This foot protects an arm tip of a drone and is what the aircraft lands on. Datum: motor axis at the arm's underside, x outward, z up.

The arm is 6 mm thick. A neck 10 mm wide comes from −x and widens into a pad with corners, rounded by 2 to 5 mm, at (−10, −10), (−5, −12.5), (0, −10.3), (5, −12.5), (10, −9), (14, −1), (19.5, 8.5), (15.5, 13.5), (5, 12.8), (0, 10.3), (−5, 12.2), (−10, 9.5).

Four motor screws on a 19 mm circle, at 45° to x, come up through metal sleeves: 5 mm outside, 3 mm long, under heads 7 x 0.5 mm. The motor's shaft screw, on the axis, must be reachable through a 7 mm opening.

The body hangs 6.2 mm below the arm's underside and must clear level ground by 3 mm. A hard landing puts 75 N on one foot. 4,000 a year.

It must soften landings and survive scraping, so I mould it in TPU. The body hangs 6.2 mm and needs 3 mm of air; a 10 mm foot gives 3.8 mm.

TPU creeps under a clamped screw, so the sleeves carry the clamp. The floor is exactly their 3 mm length, and its bores are 0.08 mm tight to hold them. Below each, a 7.3 mm well takes the sleeve's head and the screw's, which stay clear of the ground.

A wall of about 1.6 mm wraps the pad to the arm's full height, bumper corner included, with 0.1 mm of play. It slopes down toward the neck. The arm drops in from above.

Under the pad the block narrows to a sole 0.62 times as large, and the wells break out through its tapered sides. Four blind cores between the wells thin the thick middle, so it cools evenly. The outer walls and wells have draft.

The model, in CadQuery:

```python
"""Foot A."""

from math import atan2, cos, degrees, hypot, radians, sin, tan
import cadquery as cq

MOTOR_X, MOTOR_Y = 113.5, 95
ARM_LENGTH = hypot(MOTOR_X, MOTOR_Y)
ARM_ANGLE = degrees(atan2(MOTOR_Y, MOTOR_X))
FOOT_H = 10
ARM_T = 6
STACK_PITCH = 30.5  # the standard flight stack pattern
LIMITER_D = 5
LIMITER_L = 3
LIMITER_HEAD_D = 7
GRIP = 0.08  # by which a TPU bore is smaller than what is pushed into it
DRAFT = 1
SLOPE = tan(radians(DRAFT))


def to_arm(x, y):
    """A point given from the aircraft's centre, in the arm's own coordinates, whose origin is the motor axis."""
    turn = radians(ARM_ANGLE)
    return x * cos(turn) + y * sin(turn) - ARM_LENGTH, y * cos(turn) - x * sin(turn)


ARM_ROOT_W, ARM_TIP_W = 14, 10
ARM_ROOT_AT, ARM_NECK_AT = 19 - ARM_LENGTH, -17
ROOT_X, ROOT_Y, NOTCH_W = 5.5, (22, 32), 6.4  # the end of the arm's root, and the notch in it
MOTOR_PCD, SHAFT_HOLE_D = 19, 7  # four M3 on a 19 mm circle, as on 28 mm motors
MOTOR_PAD = [(-10, -10, 4), (-5, -12.5, 3), (0, -10.3, 5), (5, -12.5, 3), (10, -9, 4), (14, -1, 4), (19.5, 8.5, 2), (15.5, 13.5, 2), (5, 12.8, 3), (0, 10.3, 5), (-5, 12.2, 3), (-10, 9.5, 3)]
FOOT_WALL, FOOT_FLOOR, FOOT_BELT, FOOT_PLAY = 1.8, LIMITER_L, 2, 0.1
FOOT_LEDGE, SOLE_SCALE = 0.4, 0.62
HEEL = [*MOTOR_PAD[:6], (14, 7, 2), (10.5, 11.5, 2), *MOTOR_PAD[8:]]  # the cone under the pad stops short of the bumper
FOOT_RAMP, FOOT_RAMP_TURN = (-10, -1), 22
SCREW_WELL_D = LIMITER_HEAD_D + 0.3
CORE_AT, CORE_D, CORE_DEPTH, CORE_DRAFT = 7, 3.8, 6, 2  # cores between the screw wells


def outline(corners):
    """A polygon whose corners (x, y, radius) are rounded."""
    points = [cq.Vector(x, y, 0) for x, y, _ in corners]
    face = cq.Face.makeFromWires(cq.Wire.makePolygon(points, close=True))
    for point, (_, _, radius) in zip(points, corners):
        if radius:
            corner = min(face.Vertices(), key=lambda v: (v.Center() - point).Length)
            face = face.fillet2D(radius, [corner])
    return face.outerWire()


def arm_outline():
    notch_x, notch_y = to_arm(STACK_PITCH / 2, STACK_PITCH / 2)
    notch_end, half = notch_x + NOTCH_W / 2, NOTCH_W / 2
    flare = (ROOT_Y[1] - ARM_ROOT_W / 2 * cos(radians(ARM_ANGLE))) / sin(radians(ARM_ANGLE)) - ARM_LENGTH
    return outline([
        (ARM_ROOT_AT, -ARM_ROOT_W / 2, 1.5), (flare, -ARM_ROOT_W / 2, 50), (ARM_NECK_AT, -ARM_TIP_W / 2, 8), *MOTOR_PAD, (ARM_NECK_AT, ARM_TIP_W / 2, 8),
        (flare, ARM_ROOT_W / 2, 10), (*to_arm(ROOT_X, ROOT_Y[1]), 4), (*to_arm(ROOT_X, ROOT_Y[0]), 3), (ARM_ROOT_AT, 10.5, 3),
        (ARM_ROOT_AT, notch_y + half, 1), (notch_end, notch_y + half, 3), (notch_end, notch_y - half, 3), (ARM_ROOT_AT, notch_y - half, 1)])


def foot_outline(z, corners=MOTOR_PAD, size=1, wall=FOOT_WALL):
    pad = [(ARM_NECK_AT + 3, -ARM_TIP_W / 2, 2), *corners, (ARM_NECK_AT + 3, ARM_TIP_W / 2, 2)]
    wire = outline([(size * x, size * y, size * r) for x, y, r in pad]).offset2D(size * wall)[0]
    return wire.moved(cq.Location(cq.Vector(0, 0, z)))


def hanging_cone(top_r, bottom_r, height, z=0):
    """A cone that hangs down from height z."""
    return cq.Solid.makeCone(top_r, bottom_r, height, cq.Vector(0, 0, z), cq.Vector(0, 0, -1))


rim = foot_outline(ARM_T, wall=FOOT_WALL - SLOPE * (FOOT_BELT + ARM_T))
belt = foot_outline(-FOOT_BELT)
heel, sole = (foot_outline(-z, HEEL, size, FOOT_WALL - FOOT_LEDGE) for z, size in ((FOOT_BELT, 1), (FOOT_H, SOLE_SCALE)))
seat = cq.Workplane("XY").add(arm_outline().offset2D(FOOT_PLAY)[0]).toPending().extrude(ARM_T)
ramp = (
    cq.Workplane("XZ")
    .polyline([(-30, 0), (FOOT_RAMP[0], 0), (FOOT_RAMP[1], ARM_T), (-30, ARM_T)])
    .close()
    .extrude(30, both=True)
    .rotate((0, 0, 0), (0, 0, 1), FOOT_RAMP_TURN)
)

screws = cq.Workplane("XY").polarArray(MOTOR_PCD / 2, 45, 360, 4)
bores = screws.circle((LIMITER_D - GRIP) / 2).extrude(FOOT_H, both=True)
well = hanging_cone(SCREW_WELL_D / 2, SCREW_WELL_D / 2 + 2 * SLOPE * FOOT_H, FOOT_H, -FOOT_FLOOR)
wells = cq.Workplane("XY").polarArray(MOTOR_PCD / 2, 45, 360, 4).eachpoint(lambda loc: well.moved(loc))
shaft_hole = hanging_cone(SHAFT_HOLE_D / 2, SHAFT_HOLE_D / 2 + 2 * SLOPE * FOOT_H, FOOT_H)
core = hanging_cone(CORE_D / 2, CORE_D / 2 - CORE_DEPTH * tan(radians(CORE_DRAFT)), CORE_DEPTH)
cores = cq.Workplane("XY").polarArray(CORE_AT, 0, 360, 4).eachpoint(lambda loc: core.moved(loc))

result = (
    cq.Workplane(obj=cq.Solid.makeLoft([belt, rim], True))
    .union(cq.Workplane(obj=cq.Solid.makeLoft([sole, heel], True)))
    .cut(seat)
    .cut(ramp)
    .cut(bores)
    .cut(wells)
    .cut(cq.Workplane(obj=shaft_hole))
    .cut(cores)
)
```
